Behind a fan-cooled servo motor sit its brake and encoder. They need a housing that carries on the motor's outline. Lengths count from its front end.

- The motor frame ahead is a finned aluminium profile, 174 mm over its flats and bored to 150 mm. We cut 438 mm of it for each machine.
- The bearing shield in front and the cover behind each centre with a 149.95 mm spigot, 3 mm long.
- Brake: 148 mm across, from 3 to 67 mm. The encoder behind it ends at 103 mm; the cover has room for its last part.
- Four M6 screws run from cover to motor frame, ±81.5 mm sideways and ±31 mm up and down from the axis.
- On top, at 78 mm, a 25 mm cable duct enters, with an M6 screw for the terminal box 44 mm to each side.
- The fan's air must flow on to the motor's fins.
- 40 a year, with no new tooling.

No new tooling and an outline that must match the motor frame point to one answer: a second length of the frame's own profile, sawn and then faced to 94 mm. The fins then line up, and the air passes without a step.

The 150 mm bore leaves 1 mm around the brake and takes both spigots. It has to be turned: as extruded it can be out by up to a millimetre, and the spigots have only 0.05 mm of play. So the profile must come with its bore about 3 mm under size, for this piece as for the motor frame. A 1 mm chamfer at each end helps them in.

The profile has eight open screw ports, 5 mm across. Four of them lie in line with the long screws and are opened to 6.6 mm. These screws clamp the housing between its neighbours, so it needs no fixings of its own.

The flat on top is 12 mm thick at its middle, which gives the duct's O-ring a proper bore. Beside it the wall thickens towards the corners and takes M6 threads 13 mm deep. Two grooves of the profile mark where these holes go.

CAD program (CadQuery, mm):

```python
"""Brake housing."""

import math
import cadquery as cq

PITCH = {2.5: 0.45, 3: 0.5, 4: 0.7, 5: 0.8, 6: 1, 8: 1.25, 10: 1.5, 12: 1.75, 16: 2}
CLEAR = {3: 3.4, 4: 4.5, 5: 5.5, 6: 6.6, 8: 9, 10: 11, 12: 13.5}


def corners(x, y):
    return [(x, y), (-x, y), (-x, -y), (x, -y)]


X_BARREL_END = 710
COLLAR_T = 27
HOUSING_L = 240
X_HOUSING = X_BARREL_END + COLLAR_T
X_PLATE_FACE = X_HOUSING + HOUSING_L
PLATE_T = 27
X_GEARBOX = X_PLATE_FACE + PLATE_T
GEAR_PILOT = 3
NOSE_L = 36
ANNULUS_L = 47
X_ANNULUS = X_GEARBOX + NOSE_L
COVER_L = 41
ADAPTER_L = 66
ADAPTER_PILOT = 4
X_COVER = X_ANNULUS + ANNULUS_L - GEAR_PILOT
X_ADAPTER = X_COVER + GEAR_PILOT + COVER_L - ADAPTER_PILOT
X_MOTOR = X_ADAPTER + ADAPTER_PILOT + ADAPTER_L
SHIELD_T = 18
FRAME_SQUARE, FRAME_FLAT, FRAME_CORE, FRAME_BORE, FRAME_L = 174, 104, 162, 150, 438
FIN_T, FIN_ROOT, FINS = 3, 0.8, ((10, 94), (19, 100))  # beside each diagonal: how far off it, and how far out; a motor screw's head passes between the inner two
FLUTE_AT, FLUTE_W, FLUTE_DEEP = 44, 6, 3
TIE_AT = (31, 81.5)
TIE_SLIT = 2
TIE_SCREW = (6, 25)
SIDE_TIES = corners(*TIE_AT[::-1])
X_FRAME = X_MOTOR + SHIELD_T
FRAME_EDGE = 1
REAR_SPIGOT = 7
REAR_FLANGE = 12
END_PILOT = 3
REAR_SHIELD_T = REAR_SPIGOT + REAR_FLANGE + END_PILOT
X_REAR_SHIELD = X_FRAME + FRAME_L - REAR_SPIGOT
X_BRAKE = X_REAR_SHIELD + REAR_SHIELD_T
BRAKE_HOUSING_L = 94
END_COVER_SCREW = (6, 130)
X_BRAKE_HOUSING = X_BRAKE - END_PILOT
DUCT_D = 25
BRAKE_DUCT = 1740
BOX_SCREW = (6, 35)


def frame_envelope(length):
    return (
        cq.Workplane("XY")
        .rect(FRAME_SQUARE, FRAME_FLAT)
        .extrude(length)
        .union(cq.Workplane("XY").rect(FRAME_FLAT, FRAME_SQUARE).extrude(length))
        .union(cq.Workplane("XY").circle(FRAME_CORE / 2).extrude(length))
        .edges("|Z")
        .filter(lambda e: math.hypot(e.Center().x, e.Center().y) < FRAME_CORE / 2 + 1)
        .fillet(10)
        .edges("|Z")
        .filter(lambda e: math.hypot(e.Center().x, e.Center().y) > FRAME_SQUARE / 2 + 5)
        .fillet(1.5)
    )


def at_fin_root(edge):
    x, y = abs(edge.Center().x), abs(edge.Center().y)
    return min(x, y) < FRAME_FLAT / 2 + 1 and max(x, y) < FRAME_SQUARE / 2 - 3


def frame(length):
    body = frame_envelope(length)
    for angle in (45, 135):
        for off, reach in FINS:
            fins = (
                cq.Workplane("XY")
                .transformed(rotate=(0, 0, angle))
                .pushPoints([(0, -off), (0, off)])
                .slot2D(2 * reach, FIN_T)
                .extrude(length)
            )
            body = body.union(fins)
    body = body.edges("|Z").filter(at_fin_root).fillet(FIN_ROOT)

    flutes = (
        cq.Workplane("XY")
        .pushPoints([(FRAME_SQUARE / 2, s * FLUTE_AT) for s in (-1, 1)])
        .rect(2 * FLUTE_DEEP, FLUTE_W)
        .extrude(length)
        .edges("|Z")
        .fillet(1)
    )
    # open screw ports
    ties = [(TIE_AT[1], s * TIE_AT[0]) for s in (-1, 1)]
    ports = (
        cq.Workplane("XY")
        .pushPoints(ties)
        .circle((TIE_SCREW[0] - PITCH[TIE_SCREW[0]]) / 2)
        .extrude(length)
    )
    slits = (
        cq.Workplane("XY")
        .pushPoints([(x + FRAME_SQUARE / 8, y) for x, y in ties])
        .rect(FRAME_SQUARE / 4, TIE_SLIT)
        .extrude(length)
    )
    for angle in (0, 90, 180, 270):
        for tool in (flutes, ports, slits):
            body = body.cut(tool.rotate((0, 0, 0), (0, 0, 1), angle))
    return body


bore = (
    cq.Workplane("XZ")
    .polyline([
        (0, 0),
        (FRAME_BORE / 2 + FRAME_EDGE, 0),
        (FRAME_BORE / 2, FRAME_EDGE),
        (FRAME_BORE / 2, BRAKE_HOUSING_L - FRAME_EDGE),
        (FRAME_BORE / 2 + FRAME_EDGE, BRAKE_HOUSING_L),
        (0, BRAKE_HOUSING_L),
    ])
    .close()
    .revolve(360, (0, 0), (0, 1))
)
end_cover_holes = (
    cq.Workplane("XY")
    .pushPoints(SIDE_TIES)
    .circle(CLEAR[END_COVER_SCREW[0]] / 2)
    .extrude(BRAKE_HOUSING_L)
)
housing = frame(BRAKE_HOUSING_L).cut(bore).cut(end_cover_holes)

# A cable duct's hole, and the taps for the terminal box on both sides of it.
duct_z = BRAKE_DUCT - X_BRAKE_HOUSING
housing = (
    housing
    .copyWorkplane(cq.Workplane(cq.Plane((0, FRAME_SQUARE / 2, duct_z), (1, 0, 0), (0, 1, 0))))
    .pushPoints([(0, 0)])
    .cskHole(DUCT_D, DUCT_D + 1.5, 90, depth=14)
)

tap_d, tap_depth = BOX_SCREW[0], 13
core = tap_d - PITCH[tap_d]
drilled = tap_depth + 3 * PITCH[tap_d]
for x in (-FLUTE_AT, FLUTE_AT):
    tap = (
        cq.Workplane("XY", origin=(x, FRAME_SQUARE / 2 - FLUTE_DEEP, duct_z))
        .polyline([
            (0, 0),
            (tap_d / 2, 0),
            (tap_d / 2, -tap_depth),
            (core / 2, -tap_depth),
            (core / 2, -drilled),
            (0, -drilled - 0.3 * core),
        ])
        .close()
        .revolve(360, (0, 0), (0, 1))
    )
    housing = housing.cut(tap)

result = housing
```
